Please design the lining of the port carrying pocket on a floating pool robot. A hand reaches through a window in the flank and lifts; the lining gives the fingers a clean, closed room and hides the inside.

Distances are to port of the centreline (x), forward of midships (y) and above the floor (z).

- Window corners (y, z): (-162, 155), (-142, 128), (62, 123), (64, 135.5), (-50, 146.5). The flank is 3 mm thick and stands near x = 157 in the middle, less aft and more forward.
- Two bosses, 6.4 mm across with 2.3 mm pilots, end at x = 108 at (y, z) = (-102, 145) and (56, 130).
- Behind is a wall at x = 99. Below is a float whose top lies at z = 114.

Fingertips press with up to 54 N. Sun, splashes of chlorinated or salt water. We need 20,000 a year.

Fingers need depth only where they curl, so the pocket has two levels. The upper part is shallow, and its back is toed 8.5° to follow the flank. Below it a trough runs from y = -144 to 44 and reaches in to x = 110, about 45 mm behind the flank in the middle. The trough is about 18 mm high in the middle and 15 mm at its forward end, because a man's fingertip is some 15 mm thick at the first joint; at the forward end it only just fits. A ceiling 6 mm lower would leave 12 and 9 mm, too little for it. The aft screw's well lies close above the ceiling, and the two share about 3 mm of plastic.

It is injection moulded in ASA, which stands the sun, with 2 mm walls (1.6 mm round the screw wells) and draft toward the window, so it leaves a plain two-part mould. Inside corners are rounded by 1 mm for the fingers and the flow of plastic. The edge where the trough's ceiling meets the shallow back is rounded by 3 mm, because the fingers lift against it and a sharp one would press into them. This rounding runs on down the trough's ends and stops in a small step at z = 125: the strip of back under the trough is only about 1 mm high, and has no room for it.

Two 6.2 mm wells sink the screw heads to the bosses at x = 108. With the hand in the middle of the trough, the aft screw takes about 36 N of the pull and the forward one 18 N; with the hand over the aft screw, that one takes nearly all 54 N. The front edge stops 0.5 mm short of the flank's inner face, so the liner never holds the skin off its own seats. The underside lies at z = 115, 1 mm above the float.

The part in FreeCAD (millimetres):

```python
"""Liner left. Here x runs to starboard, so this port piece lies at negative x."""

import math
import FreeCAD as App
import Part
from FreeCAD import Vector

HULL = 3.0  # the flank
THIN = 2.0  # the liner's walls
BOSS_DRAFT = 0.6
CLEAR = 3.2
COVE = 0.5  # radius of an inside corner between walls, as a part of the wall
SHELL_LINES = [
    [(124, -190, 30), (137, -191, 31), (151, -198, 42), (155, -216, 71), (143, -232, 96), (122, -239, 107), (104, -240, 110), (103, -225, 116), (103, -232, 140), (102, -243, 160), (98, -251, 174), (90, -258, 184), (78, -263, 186)],
    [(125, -186, 29), (139, -187, 30), (154, -194, 42), (158, -211, 71), (148, -226, 97), (135, -229, 108), (129, -222, 112), (121, -223, 123), (112, -232, 143), (106, -241, 161), (100, -248, 175), (91, -255, 184), (78, -259, 186)],
    [(126, -180, 28), (141, -180, 29), (157, -186, 41), (162, -201, 72), (154, -215, 99), (141, -219, 110), (133, -217, 117), (124, -219, 128), (115, -227, 146), (110, -235, 163), (102, -241, 173), (94, -247, 184), (78, -251, 186)],
    [(128, -165, 27), (145, -165, 28), (163, -168, 39), (170, -180, 72), (163, -192, 100), (148, -198, 114), (137, -199, 125), (126, -202, 138), (120, -208, 154), (116, -213, 164), (106, -217, 170), (102, -221, 183), (88, -223, 185)],
    [(134, -120, 25), (155, -120, 26), (177, -120, 37), (186, -125, 72), (179, -128, 103), (161, -130, 119), (147, -131, 130), (138, -132, 143), (134, -133, 156), (125, -134, 160), (122, -135, 168), (120, -135, 177), (112, -135, 179)],
    [(147, -35, 23), (172, -35, 24), (194, -35, 36), (202, -35, 72), (196, -35, 103), (178, -35, 119), (164, -35, 127), (155, -35, 137), (151, -35, 148), (142, -35, 152), (139, -35, 160), (138, -35, 168), (131, -35, 170)],
    [(157, 55, 23), (183, 55, 24), (204, 55, 36), (212, 55, 71), (206, 55, 100), (190, 55, 115), (177, 55, 122), (168, 55, 130), (163, 55, 138), (154, 55, 142), (152, 55, 150), (151, 55, 158), (144, 55, 160)],
    [(164, 140, 24), (189, 140, 25), (207.5, 140, 37), (212, 140, 70), (207.5, 135, 97), (196, 132, 110), (186, 130, 116), (177, 128, 124), (170, 126, 130), (162, 125, 135), (159, 125, 142), (158, 125, 150), (151, 125, 151)],
    [(168, 195, 27), (188, 193, 29), (203.5, 195, 43), (207.5, 198, 70), (203.5, 195, 93), (195, 190, 105), (187, 187, 111), (179, 184, 118), (172, 181, 124), (166, 178, 129), (163, 176, 136), (161, 173, 143), (155, 171, 145)],
    [(170, 219, 35), (186, 217, 37), (198, 220, 50), (203, 225, 71), (200, 223, 91), (192, 216, 102), (185, 207, 108), (178, 201, 113), (172, 198, 120), (166, 194, 126), (163, 190, 133), (160, 185, 141), (156, 182, 143)],
    [(171, 231, 45), (182, 230, 47), (190, 233, 58), (190, 240, 74), (189, 239, 93), (186, 233, 105), (181, 222, 110), (173, 208, 113), (166, 202, 118), (162, 197, 126), (159, 193, 133), (159, 189, 140), (156, 186, 142)],
    [(171, 237, 54), (179, 236, 55), (181, 240, 64), (171, 242, 76), (171, 241, 93), (169, 235, 107), (165, 223, 112), (158, 210, 115), (154, 204, 118), (155, 199, 126), (156, 196, 133), (156, 192, 139), (156, 189, 141)],
]
LINER = [(-166, 157), (-146, 117), (68, 117), (68, 137), (-50, 148.5)]
LINER_TROUGH = [(-144, 141), (-144, 118), (44, 118), (44, 135)]
LINER_BROW = 125  # the rounding of the trough's ceiling runs down its ends to this height
LINER_BACK, LINER_TOE, TROUGH_X = (122, -102), 8.5, 110
LINER_SCREWS, LINER_SEAT = [(-102, 145), (56, 130)], 108

OUT = Vector(1, 0, 0)


def bspline(points, t):
    """The point at t (0 to len - 3) of the cubic B-spline with these control points."""
    spans = len(points) - 3
    knots = [0] * 3 + list(range(spans + 1)) + [spans] * 3
    t = min(max(t, 0), spans)
    k = min(int(t), spans - 1)
    d = list(points[k:k + 4])
    for r in (1, 2, 3):
        for j in range(3, r - 1, -1):
            a = (t - knots[j + k]) / (knots[j + k + 4 - r] - knots[j + k])
            d[j] = tuple(p * (1 - a) + q * a for p, q in zip(d[j - 1], d[j]))
    return d[3]


def sheet(lines, depth):
    """The faired surface over a net of control points, laid depth further inboard along its normal."""
    fine, step, sections = 4, 0.01, []
    for i in range((len(lines) - 3) * fine + 1):
        here, aft, fwd = ([bspline(row, i / fine + h) for row in zip(*lines)] for h in (0, -step, step))
        points = []
        for t in (j / fine for j in range((len(here) - 3) * fine + 1)):
            along = Vector(*bspline(fwd, t)) - Vector(*bspline(aft, t))
            up = Vector(*bspline(here, t + step)) - Vector(*bspline(here, t - step))
            points.append(Vector(*bspline(here, t)) - along.cross(up).normalize() * depth)
        curve = Part.BSplineCurve()
        curve.interpolate(Points=points, Parameters=[float(j) for j in range(len(points))])
        sections.append(Part.Wire([curve.toShape()]))
    return Part.makeLoft(sections, False, False, False, 8).Faces[0]


def inboard(solid, face):
    return min(solid.generalFuse([face])[0].Solids, key=lambda s: s.CenterOfMass.x)


def peg(at, d, length, draft=0.0):
    """A round boss or core pin from its free end, growing by the draft."""
    if not draft:
        return Part.makeCylinder(d / 2, length, at, OUT)
    return Part.makeCone(d / 2, d / 2 + length * tan(draft), length, at, OUT)


def outline(corners, x, radius, inset):
    """A polygon in y, z at x with rounded corners, drawn in by inset."""
    points = [Vector(x, y, z) for y, z in corners]
    count = len(points)
    normals = [(points[(i + 1) % count] - points[i]).cross(OUT).normalize() for i in range(count)]
    arcs, starts, ends = [], [], []
    for i in range(count):
        n0, n1 = normals[i - 1], normals[i]
        centre = points[i] - (n0 + n1) * (radius / (1 + n0.dot(n1)))
        starts.append(centre + n0 * (radius - inset))
        ends.append(centre + n1 * (radius - inset))
        arcs.append(Part.Vertex(starts[i]).revolve(centre, OUT, math.degrees(n0.getAngle(n1))))
    edges = []
    for i in range(count):
        edges += [arcs[i], Part.LineSegment(ends[i], starts[(i + 1) % count]).toShape()]
    return Part.Wire(edges)


def prism(corners, x, depth, radius, inset, draft):
    """The outline at x, extruded inboard; it narrows by the draft."""
    near = outline(corners, x, radius, inset)
    far = outline(corners, x - depth, radius, inset + depth * tan(draft))
    return Part.makeLoft([near, far], True, True)


def rounded(solid, radius):
    """With the edges of its inboard end face rounded."""
    end = min(solid.Faces, key=lambda face: face.CenterOfMass.x)
    return solid.makeFillet(radius, end.Edges)


def tan(degrees):
    return math.tan(math.radians(degrees))


def liner_body(grow):
    """The pocket's room, or with grow the liner's outside: a shallow upper part, a trough for the fingers, and two screw wells."""

    def back_at(y):
        return LINER_BACK[0] - grow + (y - LINER_BACK[1]) * tan(LINER_TOE)

    def ceiling(solid):
        """The edge between the back and the trough's ceiling: the highest of the long edges in the back."""
        edges = [
            e for e in solid.Edges
            if e.Length > 150 and all(abs(v.X - back_at(v.Y)) < 0.001 for v in e.Vertexes)
        ]
        return max(edges, key=lambda e: e.CenterOfMass.z)

    behind = Part.makeBox(100, 600, 300, Vector(-100, -300, 0))
    behind.rotate(Vector(0, 0, 0), Vector(0, 0, 1), -LINER_TOE)
    behind.translate(Vector(LINER_BACK[0] - grow, LINER_BACK[1], 0))
    upper = prism(LINER, 200, 95, 3, -grow, BOSS_DRAFT).cut(behind).Solids[0]
    if not grow:
        upper = rounded(upper, COVE * THIN)
    trough = prism(LINER_TROUGH, 165, 165 - TROUGH_X + grow, 3, 0.6 - grow, BOSS_DRAFT)
    body = upper.fuse(rounded(trough, COVE * THIN + grow)).removeSplitter().Solids[0]

    if grow:
        # the rounding runs on around the whole mouth of the trough
        body = body.makeFillet(COVE * THIN, [ceiling(body)])
    else:  # the fingers lift against the ceiling's edge; along the floor there is no room to round it
        above = Part.makeBox(200, 500, 100, Vector(50, -300, LINER_BROW))
        brow = body.common(above).Solids[0]
        brow = brow.makeFillet((1 + COVE) * THIN, [ceiling(brow)])
        body = body.cut(above).fuse(brow).removeSplitter()

    wells = [
        peg(
            Vector(LINER_SEAT + THIN - grow, y, z),
            6.2 + 1.6 * grow,
            back_at(y) - LINER_SEAT + 4,
            BOSS_DRAFT,
        )
        for y, z in LINER_SCREWS
    ]
    return body.fuse(wells).removeSplitter().Solids[0]


def liner_holes():
    return [peg(Vector(LINER_SEAT - 1, y, z), CLEAR, 5) for y, z in LINER_SCREWS]


def make_liner_right():
    liner = inboard(liner_body(THIN), sheet(SHELL_LINES, HULL + 0.5))
    return liner.cut([liner_body(0), *liner_holes()]).removeSplitter()


piece = make_liner_right()

result = piece.mirror(Vector(0, 0, 0), Vector(1, 0, 0))
Part.show(result)
```
